This is the lid of a classroom robot car, 500 a year, used indoors. It keeps hands off the electronics from above, lets out about 5 W of heat, and lifts straight off.

Datum: centre of the chassis floor's top, x forward, y left, z up, in mm.

- The chassis is 147 wide with its ends at x ±97; the lid rests on its long edges.
- Contents span y -63 to +64 and reach z 30.8; only the switch's wall, 52 wide at y 56.6 to 58.5, reaches 33.5.
- Four motors, Ø25, leave sideways at x ±77, z 16.5. Tyres start at y ±83.
- A switch (21 x 15, x -12) and a charging socket (Ø10, x 12.5), both at z 17.2 and y 58 to 64, must be reached from the left.
- Mounting angles, 54 wide and 13 high, join the inside of the ends at x ±97.6.
- A 2.4 GHz aerial ends near (58, 43) and must not be boxed in.
- A hand leans on the top with 200 N; a separate cross rib at x 0 helps there.
- Nothing below z -14.

Steel takes the spot welds for angles and rib, and 1.2 mm still folds easily. The sheet has roughly 1,200 holes of 3 mm at 6.3 mm pitch, a turret press job. They open about a fifth of it for heat, and the folds lie on hole rows, where the sheet bends most readily. The cut edges lie on hole rows too, and there halved holes would leave sharp-cornered teeth, many only 3.3 mm wide, where children take hold. So every hole centred on a cut edge is left out, all but the four slots, and the edges are plain.

The deck's underside is at z 33.8, which leaves 3.0 mm over the wires and 0.3 mm over the switch's wall, so that the wall props the deck. The side flaps are only 107 mm long, so each corner stays open for its motor and the front left one for the aerial. Slots at the ends of the flaps' folds keep the corners from tearing. Each flap ends in a lip turned outward that rests on the chassis edge. The end skirts hang to z -10.2 and hide the chassis ends.

A 50 x 16 mm window in the left flap gives access to switch and socket, which stay behind it, so nothing catches when the lid lifts. Away from the rib I expect a deck of 0.76 mm to bear only about 100 N, half of the 200 N asked. Strength in bending grows with the square of the thickness, so the sheet is 1.2 mm, which gives 100 x (1.2 / 0.76)², or about 250 N.

The model, in FreeCAD:

```python
"""Cover. The deck's underside is z = 0."""

import math
import FreeCAD as App
import Part
from FreeCAD import Vector

SIDES = (-1, 1)
BASE_TOP = 26
COVER_T = 1.2  # 0.76 would bear only half of the 200 N asked
SIDE_BEND_R, SIDE_K, END_BEND_R, END_K = 1.7, 0.43, COVER_T, 0.38
PERF_D, PERF_PITCH, PERF_ROW = 3, 6.3, 5.45
PERF_COL = PERF_PITCH / 2
DECK_COLS, DECK_ROWS, FLAP_COLS, FLAP_ROWS, SKIRT_COLS = 31, 12, 17, 6, 14
RELIEF_L = 4.8  # the last hole of each flap's fold is a slot
END_FOLD, SKIRT_EDGE, FLAP_END = DECK_COLS * PERF_COL, (DECK_COLS + SKIRT_COLS) * PERF_COL, FLAP_COLS * PERF_COL
SIDE_FOLD, LIP_FOLD, LIP_EDGE = (n * PERF_ROW for n in (DECK_ROWS, DECK_ROWS + FLAP_ROWS, DECK_ROWS + FLAP_ROWS + 1))
SIDE_HALF, END_HALF = (math.pi / 4 * (r + k * COVER_T) for r, k in ((SIDE_BEND_R, SIDE_K), (END_BEND_R, END_K)))  # half a fold, in the flat
FOLD_R = SIDE_BEND_R + COVER_T
DECK_X, DECK_Y = END_FOLD - END_HALF, SIDE_FOLD - SIDE_HALF
FLAP_STRAIGHT = LIP_FOLD - SIDE_FOLD - 2 * SIDE_HALF
DECK_TOP = BASE_TOP + FLAP_STRAIGHT + 2 * FOLD_R
SKIRT_INSIDE = DECK_X + END_BEND_R
PORT_COLS, PORT_ROWS = 16, 3  # window in the middle of the left flap
PORT_W = PORT_COLS * PERF_COL
PORT_H = PORT_ROWS * PERF_ROW
PORT_Z = (BASE_TOP + DECK_TOP) / 2

ORIGIN, X, Y, Z = Vector(0, 0, 0), Vector(1, 0, 0), Vector(0, 1, 0), Vector(0, 0, 1)


def grid(size):
    return [(sx * size[0] / 2, sy * size[1] / 2) for sx in SIDES for sy in SIDES]


def on_cut_edge(i, j):
    """Whether a hole in column i and row j of the flat would be centred on a cut edge. Both flaps leave out the holes at the window's sides."""
    return (i == DECK_COLS + SKIRT_COLS or j == DECK_ROWS + FLAP_ROWS + 1
            or (j == DECK_ROWS and i >= FLAP_COLS) or (i == FLAP_COLS and j >= DECK_ROWS)
            or (i, j) == (PORT_COLS // 2, DECK_ROWS + FLAP_ROWS // 2))


def perforations(x0, x1, y0, y1):
    """Centres of the holes that lie within a window of the cover's flat."""
    cols, rows = DECK_COLS + SKIRT_COLS, DECK_ROWS + FLAP_ROWS + 1
    spots = [(i * PERF_COL, j * PERF_ROW) for i in range(-cols, cols + 1) for j in range(-rows, rows + 1)
             if (i + j) % 2 and not on_cut_edge(abs(i), abs(j))]
    return [(x, y) for x, y in spots if x0 - 0.01 < x < x1 + 0.01 and y0 - 0.01 < y < y1 + 0.01]


def make_relief(x, y):
    """A slot along y, long enough in z to cut through the sheet."""
    w, h, z = PERF_D / 2, (RELIEF_L - PERF_D) / 2, -COVER_T
    a, b = Vector(x + w, y - h, z), Vector(x + w, y + h, z)
    c, d = Vector(x - w, y + h, z), Vector(x - w, y - h, z)
    outline = Part.Wire([
        Part.LineSegment(a, b).toShape(),
        Part.Arc(b, Vector(x, y + h + w, z), c).toShape(),
        Part.LineSegment(c, d).toShape(),
        Part.Arc(d, Vector(x, y - h - w, z), a).toShape(),
    ])
    return Part.Face(outline).extrude(Vector(0, 0, 3 * COVER_T))


def panel(outline):
    """One flat field of the cover, as it lies in the flat, with its holes and reliefs."""
    xs, ys = zip(*outline)
    spots = perforations(min(xs) - PERF_D / 2, max(xs) + PERF_D / 2, min(ys), max(ys))
    inner = [(x, y) for x, y in spots if min(x - min(xs), max(xs) - x, y - min(ys), max(ys) - y) > PERF_D / 2]
    on_folds = [p for p in spots if p not in inner]  # flaps and lips have none
    wires = [Part.makePolygon([Vector(x, y, 0) for x, y in outline + outline[:1]])]
    wires += [Part.Wire([Part.makeCircle(PERF_D / 2, Vector(x, y, 0))]) for x, y in inner]
    field = Part.makeFace(wires, "Part::FaceMakerBullseye").extrude(Vector(0, 0, COVER_T))
    # turned so that the cylinder's seam stays clear of the panel's edge
    cutters = [Part.makeCylinder(PERF_D / 2, 3 * COVER_T, Vector(x, y, -COVER_T)).rotated(Vector(x, y, 0), Z, 90)
               for x, y in on_folds]
    cutters += [make_relief(x, y) for x, y in grid((2 * FLAP_END, 2 * SIDE_FOLD))]
    return field.cut(cutters)


def box_outline(x0, x1, y0, y1):
    return [(x0, y0), (x1, y0), (x1, y1), (x0, y1)]


def make_fold(radius, half_fold, half_length, holes):
    """A quarter turn of the sheet about x, from +z to +y, with a row of holes bent over it."""
    spread = PERF_D / 2 / half_fold
    low, high = radius / 2, radius + 2 * COVER_T
    # the hole is longest along x at the low end and along y at the high end
    ellipses = [
        Part.Ellipse(Vector(PERF_D / 2, 0, low), Vector(0, low * spread, low), Vector(0, 0, low)),
        Part.Ellipse(Vector(0, high * spread, high), Vector(-PERF_D / 2, 0, high), Vector(0, 0, high)),
    ]
    hole = Part.makeLoft([Part.Wire([e.toShape()]) for e in ellipses], True, True)
    hole = hole.rotated(ORIGIN, X, -45)
    section = Part.Face(Part.makePolygon([
        Vector(-half_length, 0, radius),
        Vector(-half_length, 0, radius + COVER_T),
        Vector(half_length, 0, radius + COVER_T),
        Vector(half_length, 0, radius),
        Vector(-half_length, 0, radius),
    ]))
    fold = section.revolve(ORIGIN, Vector(-1, 0, 0), 90)
    return fold.cut([hole.translated(Vector(x, 0, 0)) for x in holes])


r, t = SIDE_BEND_R, COVER_T
quarter = [(DECK_X, SIDE_FOLD), (FLAP_END, SIDE_FOLD), (FLAP_END, DECK_Y)]
half = quarter + [(-x, y) for x, y in reversed(quarter)]
deck = panel(half + [(-x, -y) for x, y in half])
skirt = panel(box_outline(END_FOLD + END_HALF, SKIRT_EDGE, -SIDE_FOLD, SIDE_FOLD))
flap = panel(box_outline(-FLAP_END, FLAP_END, SIDE_FOLD + SIDE_HALF, LIP_FOLD - SIDE_HALF))
lip = panel(box_outline(-FLAP_END, FLAP_END, LIP_FOLD + SIDE_HALF, LIP_EDGE))
along = [x for x, _ in perforations(-FLAP_END, FLAP_END, SIDE_FOLD, SIDE_FOLD)]
across = [y for _, y in perforations(END_FOLD, END_FOLD, -SIDE_FOLD, SIDE_FOLD)]
end_fold = make_fold(END_BEND_R, END_HALF, SIDE_FOLD, across)
side_fold, lip_fold = make_fold(r, SIDE_HALF, FLAP_END - PERF_D / 2, along), make_fold(r, SIDE_HALF, FLAP_END, along)
flap_foot = -r - FLAP_STRAIGHT
walls = [
    skirt.translated(Vector(-END_FOLD - END_HALF, 0, 0)).rotated(ORIGIN, Y, 90).translated(Vector(SKIRT_INSIDE, 0, -END_BEND_R)),
    flap.translated(Vector(0, -SIDE_FOLD - SIDE_HALF, 0)).rotated(ORIGIN, X, -90).translated(Vector(0, DECK_Y + r, -r)),
    lip.translated(Vector(0, DECK_Y + r + FOLD_R - LIP_FOLD - SIDE_HALF, flap_foot - FOLD_R)),
    end_fold.rotated(ORIGIN, Z, -90).translated(Vector(DECK_X, 0, -END_BEND_R)),
    side_fold.translated(Vector(0, DECK_Y, -r)),
    lip_fold.rotated(ORIGIN, X, 180).translated(Vector(0, DECK_Y + r + FOLD_R, flap_foot)),
]
cover = deck.multiFuse(walls + [wall.rotated(ORIGIN, Z, 180) for wall in walls]).removeSplitter()
port = Part.makeBox(PORT_W, 2 * t, PORT_H,
                    Vector(-PORT_W / 2, DECK_Y + r - t / 2, PORT_Z - DECK_TOP + t - PORT_H / 2))
cover = cover.cut(port)

result = cover
Part.show(result)
```
